- Carries a vertical axis along a beam and passes round the beam's front cover.
- Datum: midway between the two horizontal rails, at the guide blocks' mounting faces; forward is positive.
- Guide blocks: four, 32 wide, centred 22 above and below and 45 apart along the beam; M3 on 25 x 20.
- Belt anchor: mounting face at -13, midway between the rails, reached between the blocks; two M3 threads 8 apart along the beam, centred 6 left of the carriage's middle, seen from the front.
- Cover: front at +17, back at +12. Slits stay open above it from 38 to 45, and below it from 37 to 43.
- Vertical axis: flat back at +27; M5 screws 49 above and 53 below, 76 apart; two 4 mm dowels, one level with each pair of screws, 22 left of the middle.
- Home flag on the left end: two M3 threads at +4.5, 18 and 25 below the middle.
- Load: 5 N m of overhang, 125 N belt pull, 500 mm/s.
- 300 a year.

Everything the carriage must reach lies in one cross-section, so it is a hat-shaped 6063 profile cut 88 long, which covers both pairs of blocks.

A base 9 thick lies on the blocks. A rib goes back 13 between them to the belt anchor, so the pull enters near the guides. The rib's lower flank is milled to rest on the lower blocks and lines the carriage up.

Two walls, 4.2 and 3.6 thick, pass through the slits with at least 1.2 clear on each side. Outside they turn into flanges 8 thick, which take the M5 threads and stay 2 ahead of the cover.

The 5 N m load gives 5 / 0.102 = 49 N on each flange, a few MPa in the walls. The profile leaves 0.5 on block seats and front flanges; milling takes that off, so the vertical axis stands true to the rails.

The part in CadQuery (millimetres):

```python
"""X carriage. x points down, y to the right along the beam and z forward; z = 0 is the rails' seat, 16 behind the guide blocks' mounting faces."""

import cadquery as cq

BOTH = LEFT, RIGHT = -1, 1
PITCH = {3: 0.5, 4: 0.7, 5: 0.8, 6: 1, 8: 1.25}
TAP_DRILL = {3: 2.5, 4: 3.3, 5: 4.2, 6: 5, 8: 6.8}
CLEARANCE = {3: 3.4, 4: 4.5, 5: 5.5, 6: 6.6, 8: 9}
COUNTERBORE = {3: 6, 4: 7.5, 5: 9.5, 6: 11, 8: 14}
DOWEL_D = 4
BLOCK_W = 32
BLOCK_TOP = 16
BLOCK_SCREWS = (25, 20)
BLOCK_PITCH, CARRIAGE_L, CARRIAGE_TOP = 45, 88, 25
CARRIAGE_MID = (BLOCK_TOP + CARRIAGE_TOP) / 2
BED_T = 12
ANCHOR_TOP = 19
ANCHOR_SCREWS = 8
FLAG_SCREWS = (9, 16)
X_SEAT_Y, X_Z, X_SUNK = 363, 417, 16
X_RAILS, X_ANCHOR, X_SENSOR = (-22, 22), -6, 9
Z_SEAT_Y, Z_RAIL = 308, -22
Z_MOUNT_X = 38
Z_MOUNT_Z = (364, 466)

X_FACE, X_RIB = X_SEAT_Y - Z_SEAT_Y - BED_T, (X_RAILS[0] + BLOCK_W / 2 + 0.5, X_RAILS[1] - BLOCK_W / 2)  # the rib lies on the lower blocks

# A hat whose two tongues reach round the beam's cover; the rib goes back between the blocks to the belt
tip, back = ANCHOR_TOP - X_SUNK, X_FACE - 8
section = [
    (-43.6, BLOCK_TOP), (X_RIB[0], BLOCK_TOP), (X_RIB[0], tip), (X_RIB[1], tip), (X_RIB[1], BLOCK_TOP), (41.8, BLOCK_TOP),
    (41.8, back), (60, back), (60, X_FACE), (38.2, X_FACE), (38.2, CARRIAGE_TOP),
    (-39.4, CARRIAGE_TOP), (-39.4, X_FACE), (-55, X_FACE), (-55, back), (-43.6, back),
]
part = cq.Workplane("XZ").polyline(section).close().extrude(CARRIAGE_L / 2, both=True)
part = part.edges("|Y").filter(lambda e: abs(e.Center().z - back) < 0.01).fillet(1)
part = part.edges("|Y").filter(lambda e: abs(e.Center().z - CARRIAGE_TOP) < 0.01).fillet(0.5)

# Screws of the guide blocks and of the belt's anchor
block_holes = [
    (x + i * BLOCK_SCREWS[0] / 2, s * BLOCK_PITCH / 2 + j * BLOCK_SCREWS[1] / 2)
    for x in X_RAILS for s in BOTH for i in BOTH for j in BOTH
]
anchor_holes = [(0, X_ANCHOR + s * ANCHOR_SCREWS / 2) for s in BOTH]
top = cq.Workplane("XY", origin=(0, 0, CARRIAGE_TOP))
part = part.copyWorkplane(top).pushPoints(block_holes).cboreHole(CLEARANCE[3], COUNTERBORE[3], 4.4)
part = part.copyWorkplane(top).pushPoints(anchor_holes).cboreHole(CLEARANCE[3], COUNTERBORE[3], X_SUNK / 2)

# Blind threads for the sensor's flag
flag_holes = [(X_SENSOR + x, CARRIAGE_MID) for x in FLAG_SCREWS]
end = cq.Workplane("XZ", origin=(0, -CARRIAGE_L / 2, 0))
part = part.copyWorkplane(end).pushPoints(flag_holes).hole(3, 6.5)
part = part.copyWorkplane(end).pushPoints(flag_holes).hole(TAP_DRILL[3], 6.5 + 3 * PITCH[3])

# Threads and reamed dowel holes for the z axis' bed
z_mount = [(X_Z - z, s * Z_MOUNT_X) for s in BOTH for z in Z_MOUNT_Z]
z_dowels = [(X_Z - z, Z_RAIL) for z in Z_MOUNT_Z]
face = cq.Workplane("XY", origin=(0, 0, X_FACE))
part = part.copyWorkplane(face).pushPoints(z_mount).hole(5)
part = part.copyWorkplane(face).pushPoints(z_dowels).cskHole(DOWEL_D, DOWEL_D + 0.8, 90)

result = part
```
